- A small robot's wheel arm swings through 12° on this piece; eight in each robot, 800 a year.
- Datum: the outer face of the hull plate, on the pivot axis.
- An M4 screw comes through the plate and clamps the piece with a 9 mm washer and a lock nut.
- The arm is 3 mm stainless sheet with a reamed 6 mm eye. Its inner face must stand 7 mm from the datum.
- The arm must stay free when the nut is tight.
- The wheel pushes up with 47 N, and for a moment with about 230 N after a drop, 24 mm outside the arm's inner face; a spring on the arm adds 66 N at the pivot.
- Dry dust, no regular oiling.

The nut has to clamp something other than the arm. The bush therefore has a 7 mm shoulder that sets the arm's distance and a journal 3.2 mm long for the 3 mm arm. The washer closes on the journal's end and leaves 0.2 mm of side play.

The journal is 5.9 mm in diameter, 0.1 under the eye. In driving, at most 113 N on it gives a mean of 113 / (5.9 x 3) = 6.4 MPa, modest for slow swinging. Free-cutting brass runs on stainless without seizing and turns quickly from bar.

So short a journal cannot hold the arm upright against an offset wheel. The shoulder is 10 mm across, so that its face steadies the arm on one side as the washer does on the other. A drop tips the arm against them with 230 N x 22.5 mm = 5.2 N m, which is to be tested. The faces touch at a lean of 0.2 / 9.5 = 0.021, and the eye must not bind on the journal before that. A 5.95 mm journal would bind at 0.05 / 3 = 0.017, and in driving the wheel's 47 N x 22.5 mm = 1.06 N m would then bear on its edges with about 350 N each. At 5.9 mm the eye binds only at 0.1 / 3 = 0.033, so the faces take the moment, with 1.06 N m / 9.5 mm = about 110 N each. The arm still leans by 0.021, so a new journal carries its 113 N near one edge, and the 6.4 MPa holds only once the brass has worn to the lean. A 4.1 mm bore clears the screw and leaves 0.9 mm of wall at the journal. A small chamfer leads the arm on.

The part in CadQuery (millimetres):

```python
"""Pivot bush."""

import cadquery as cq

PIVOT_D = 6
SWING_Y = 160
SWING_PLAY = 0.2
SWING_T = 3  # it yields at 310 N on the wheel
HULL_Y = 153
BUSH_SEAT = SWING_Y - HULL_Y
# The journal is 0.1 under the eye, so that shoulder and washer meet a leaning arm before the eye binds
BUSH_OUTSIDE = [(5, 0), (5, BUSH_SEAT), (PIVOT_D / 2 - 0.05, BUSH_SEAT), (PIVOT_D / 2 - 0.05, BUSH_SEAT + SWING_T), (PIVOT_D / 2 - 0.25, BUSH_SEAT + SWING_T + SWING_PLAY)]
AXLE_BORE = 4.1


def bored(outside, bore):
    section = [(bore / 2, outside[0][1]), *outside, (bore / 2, outside[-1][1])]
    return cq.Workplane("XZ").polyline(section).close().revolve(360, (0, 0, 0), (0, 1, 0))


result = bored(BUSH_OUTSIDE, AXLE_BORE)
```
